Papers are pinned to a glass board by a strong magnet, and fingers need something to hold it by.

- Magnet: a disc 12.7 mm across and 9.5 mm thick, brittle and nickel-plated. Its face must lie flush with this part's foot, since any gap to the board costs pull.
- A thin rubber disc, 14 mm across, will be stuck over foot and magnet, and needs a flat face of that size.
- The pull on the board is about 6 N. Two fingers must be able to get behind something and lift or tilt the magnet off.
- This part must not draw the magnet's field away from the board.
- Friction on the glass carries the weight, so keep this part under 12 g.
- It is handled all day and wiped with alcohol.
- 40,000 a year.

Fingers need a rim to pull on, so this is a 15 mm stem with a 20 mm flange at its outer end. Under the 2 mm flange there are 10 mm of stem for the fingertips, and a 1.5 mm radius at the neck is easy on them.

Stainless 303 suits the magnet: it is barely magnetic, so it leaves the field to the board. It also turns well from bar and stands alcohol without a coating.

The pocket is 12.9 mm across and 9.7 mm deep. The disc gets 0.1 mm of glue all round and 0.2 mm beneath it, and its face can be set flush with the foot. That leaves a 1 mm wall and a 2.3 mm roof.

The foot's rim has a 0.3 mm chamfer, which keeps a 14.4 mm flat for the rubber disc. The whole knob weighs about 9 g.

CAD program (OpenSCAD, mm):

```openscad
// Magnet knob.

$fn = 96;

EDGE = 0.3;  // chamfer on machined edges
KNOB_D = 20;
KNOB_H = 12;
KNOB_RIM = 2;
STEM_D = 15;
NECK_R = 1.5;
CORE_D = 12.7;  // 1/2 x 3/8 in disc, N52; pulls with over 5 N through the glass and six sheets
CORE_H = 9.5;
GLUE_GAP = 0.2;
POCKET_D = CORE_D + GLUE_GAP;
POCKET_H = CORE_H + GLUE_GAP;

eps = 0.01;

module knob_profile() {
    rim_z = KNOB_H - KNOB_RIM;

    // neck, where the stem meets the rim
    neck = [
        for (a = [180 : -3.75 : 90])
            [STEM_D / 2 + NECK_R + NECK_R * cos(a), rim_z - NECK_R + NECK_R * sin(a)]
    ];

    // both edges of the rim and the back edge of the stem are chamfered
    polygon(concat(
        [
            [0, 0],
            [STEM_D / 2 - EDGE, 0],
            [STEM_D / 2, EDGE]
        ],
        neck,
        [
            [KNOB_D / 2 - EDGE, rim_z],
            [KNOB_D / 2, rim_z + EDGE],
            [KNOB_D / 2, KNOB_H - EDGE],
            [KNOB_D / 2 - EDGE, KNOB_H],
            [0, KNOB_H]
        ]
    ));
}

module knob() {
    difference() {
        rotate_extrude() knob_profile();
        translate([0, 0, -eps])
            cylinder(d = POCKET_D, h = POCKET_H + eps);
    }
}

knob();
```
